We need the base plate of a small indoor robot car, 30 a year, measured from the point midway between its four wheels, x to the left and y to the rear. Four gear motors are glued beneath it over patches 18 mm wide and 34 mm long, centred at x = ±55, y = ±52.5; the tyres' inner faces stand at x = ±70 and rise past the plate; a battery case sits on top with two 1.9 mm pegs, 1.4 mm long, at (-24, 0.5) and (24, 46.5); and a sensor socket is glued to the front edge, which must lie at y = -72. Two motor leads of 1.1 mm drop through at (-13, -40.5) and four at (-10, 87), the front left motor's two bend round the left edge near y = -9 and y = -13, and the plate carries 5 N, at worst in its middle, to the motors.

The plate has to reach the outer edge of the glue patches, at x = 64, yet clear the tyres. At 130 mm wide it does both, with 5 mm free on each side. The rear edge at y = 93 leaves 3.75 mm of land behind the rear lead hole, which makes the length 165 mm.

Copper-clad phenolic sheet, 1.6 mm thick, is strong enough: 5 N in the middle of the 166 mm between wheel centres gives 208 N mm on about 67 mm³, or 3 MPa. It is routed and drilled in one setting from the copper side, and the motors glue to the bare side.

Both lead holes are 4.5 mm, enough for four leads, with a 0.3 mm chamfer that takes the copper's edge away from the insulation. The front left motor's two leads bend round the left edge, where square copper could cut their insulation, so the top of the outline has the same 0.3 mm chamfer, cut in one pass all round. The 2.3 mm peg seats leave 0.4 mm for placing the case, and the pegs stop 0.2 mm short of the underside. There are also 53 holes of 1 mm, mostly in rows and pairs.

The model, in build123d:

```python
"""Deck. z = 0 is its bare underside; the copper is on top."""

from build123d import *

PITCH = 2.54  # between the holes of a row or pair
DECK_W, DECK_L, DECK_T, DECK_R = 130, 165, 1.6, 0.5
DECK_FRONT = -72
DECK_HOLE, LEAD_HOLE, LEAD_CHAMFER = 1, 4.5, 0.3  # the chamfer takes the copper's edge away from the leads
DECK_ROWS = [(-18, -68.5, 5), (-41, -47, 8), (-41, -37.5, 7), (-31, -33, 8)]  # first hole's x and y, number of holes
DECK_PAIRS, PAIR_STEP = [(-51, -50.5, 8), (-52, 21.5, 3)], 6.2  # likewise, with the number of pairs
DECK_ODD_HOLES = [(-15.5, -45.5), (-56.5, 23), (-42.5, 65)]
FRONT_LEAD_HOLE = (-13, -40.5)
REAR_LEAD_HOLE = (-10, 87)
SEAT_D = 2.3  # for the bank's pegs
BANK_Y = 30.5
BANK_FEET = [(-24, -30), (24, 16), (24, -30), (-24, 16)]


def row(first, count, step=PITCH):
    """Places along x, from the first one on."""
    return [(first[0] + k * step, first[1]) for k in range(count)]


DECK_SMALL_HOLES = [at for x, y, count in DECK_ROWS for at in row((x, y), count)] + DECK_ODD_HOLES
DECK_SMALL_HOLES += [at for x, y, count in DECK_PAIRS for pair in row((x, y), count, PAIR_STEP) for at in row(pair, 2)]
DECK_LEAD_HOLES = [FRONT_LEAD_HOLE, REAR_LEAD_HOLE]
BANK_SEATS = [(x, BANK_Y + y) for x, y in BANK_FEET[:2]]

with BuildPart() as deck:
    with BuildSketch():
        with Locations((0, DECK_FRONT + DECK_L / 2)):
            RectangleRounded(DECK_W, DECK_L, DECK_R)
    extrude(amount=DECK_T)
    with Locations(*DECK_SMALL_HOLES):
        Hole(DECK_HOLE / 2)
    with Locations(*DECK_LEAD_HOLES):
        Hole(LEAD_HOLE / 2)
    chamfer([e for e in deck.edges().filter_by(GeomType.CIRCLE).group_by(Axis.Z)[-1] if e.radius > DECK_HOLE], LEAD_CHAMFER)
    chamfer(deck.faces().sort_by(Axis.Z)[-1].outer_wire().edges(), LEAD_CHAMFER)  # two leads bend round the left edge
    with Locations(*BANK_SEATS):
        Hole(SEAT_D / 2)

result = deck.part
```
